Three cupboard doors on each dresser need a traditional panel with a raised centre, 600 a year in all. The panel is slid into its frame as the frame is glued up, and must never push the joints apart.

Inside its edges the frame measures 410 x 444 mm. All four members have a groove 7 mm wide and 20 mm deep. The groove's rear wall is 15 mm behind the door's face, and the panel may not stand proud of that face. The back of the door is seen when it is open, so it should be tidy.

People push the doors shut with a flat hand, and press the left one to open it; the other two are pulled open by their keys. The kitchen is heated, with some steam from cooking but no standing water. The panel is painted white.

MDF suits a painted, shaped panel: it hardly moves with the seasons, and its cut bevels have no grain to show. It does need a dry room and sealed edges. The edges are out of reach once the frame is glued up, so they must be sealed before the panel goes in.

The panel measures 448 x 482 mm, which leaves 1 mm of room at the bottom of every groove. Its edge is 6.8 mm thick for the 7 mm groove, so it floats without rattling much.

All the shaping is on the front, where a router reaches it in one setting, and the back stays flat. From the frame's edge the bevel rises 6.2 mm over 27 mm. A flat land 3 mm wide follows, then a 1.8 mm step up to the centre field. The step gives a crisp shadow line under paint. The field is 14.8 mm thick. A 15 mm field would be level with the door's face only while the panel's back bears on the groove's rear wall. The 0.2 mm of play in the groove lets the panel come forward, and that field would then stand 0.2 mm proud, which the brief forbids. At 14.8 mm the field comes level with the face at most, and lies 0.2 mm behind it when the panel is pushed back.

CAD program (CadQuery, mm):

```python
"""Raised panel. Lies face up; its tongue floats in the grooves of the frame."""

import cadquery as cq

FIT = 0.2
DOOR_W = 534
DOOR_H = 568
LIP = 15
STILE_W = 62
SIGHT_W = DOOR_W - 2 * STILE_W
GROOVE = 7
GROOVE_DEEP = 20
PANEL_ROOM = 1
FIELD_IN, FIELD_STEP, FIELD_LAND = 30, 1.8, 3
PANEL_SIGHT = cq.Vector(SIGHT_W, DOOR_H - 2 * STILE_W)
PANEL_TONGUE = GROOVE - FIT
FIELD_T = LIP - FIT  # level with the door's face when the panel comes forward in its groove


def rectangle(inset):
    return PANEL_SIGHT.x - 2 * inset, PANEL_SIGHT.y - 2 * inset


tongue = cq.Workplane("XY").rect(*rectangle(PANEL_ROOM - GROOVE_DEEP)).extrude(PANEL_TONGUE)

bevel = (
    cq.Workplane("XY", origin=(0, 0, PANEL_TONGUE))
    .rect(*rectangle(0))
    .workplane(offset=FIELD_T - FIELD_STEP - PANEL_TONGUE)
    .rect(*rectangle(FIELD_IN - FIELD_LAND))
    .loft(ruled=True)
)

field = cq.Workplane("XY").rect(*rectangle(FIELD_IN)).extrude(FIELD_T)

result = tongue.union(bevel).union(field)
```
